Two lengthwise webs form the spine of a guided tug's middle bay, where drives and battery sit. y is measured from mid-length, + to the rear, and z from the ground.

Requirements for each web:
- Join the front bulkhead (rear face at y = -278) to the rear bulkhead (front face at y = 278), with its inner face 24 mm from the tug's middle.
- Stand on the floor at z = 31, in slots 30.4 mm long centred at y = -230 and 74; the floor is 6 mm thick.
- Reach the deck's underside at z = 216.
- Meet a middle bulkhead with its front face at y = 95, slotted for the web above z = 180.
- Leave the battery its way across: y 111 to 266, up to z = 167.
- Pass on a lengthwise knock of 2,500 N, in the worst case all through one web.
- Give a fitter's hands access to both sides ahead of the middle bulkhead.
- 120 a year, indoors.

The battery decides the shape. Ahead of y = 95 the web is full height; behind it, only a chord from z = 180 to 216 carries on to the rear bulkhead, 13 mm over the battery.

That chord is the weak place. In 4 mm S235 its section is 36 x 4 = 144 mm², so 2,500 N gives 17 MPa. As a strut 183 mm long, pinned at its ends, it would buckle at about 12 kN.

A flat laser-cut plate needs no fold, since floor and bulkheads hold it upright. Two tabs of 30 mm set its place for welding.

The front part has far more area than the load needs. Two openings of 135 x 115 mm let hands through and save nearly 1 kg a web. They leave about 35 mm of plate all round and between them, and their 25 mm corners avoid sharp notches.

CAD program (CadQuery, mm):

```python
"""Bay web."""

import cadquery as cq

SHEET = 3
WEB = 4
PLATE = 6
TAB_W = 30
TAB_H = 5
GROUND = 25
FLOOR_Z = GROUND + PLATE
DECK_Z = 219
UNDER_Z = DECK_Z - SHEET
SEAM_Y = 95
DRAWER_WAY_TOP = 180
BULKHEAD_Y = 278
BAY_TAB_Y = (-230, 74)


web = (
    cq.Workplane("YZ")
    .polyline([
        (-BULKHEAD_Y, FLOOR_Z),
        (SEAM_Y, FLOOR_Z),
        (SEAM_Y, DRAWER_WAY_TOP),
        (BULKHEAD_Y, DRAWER_WAY_TOP),
        (BULKHEAD_Y, UNDER_Z),
        (-BULKHEAD_Y, UNDER_Z),
    ])
    .close()
    .extrude(WEB)
)

tabs = (
    cq.Workplane("YZ")
    .pushPoints([(at, FLOOR_Z - TAB_H / 2) for at in BAY_TAB_Y])
    .rect(TAB_W, TAB_H)
    .extrude(WEB)
)

# hand holes
hand_holes = (
    cq.Workplane("YZ", origin=(0, (SEAM_Y - BULKHEAD_Y) / 2, (FLOOR_Z + UNDER_Z) / 2))
    .rarray(170, 1, 2, 1)
    .rect(135, 115)
    .extrude(WEB)
    .edges("|X")
    .fillet(25)
)

result = web.union(tabs).cut(hand_holes)
```
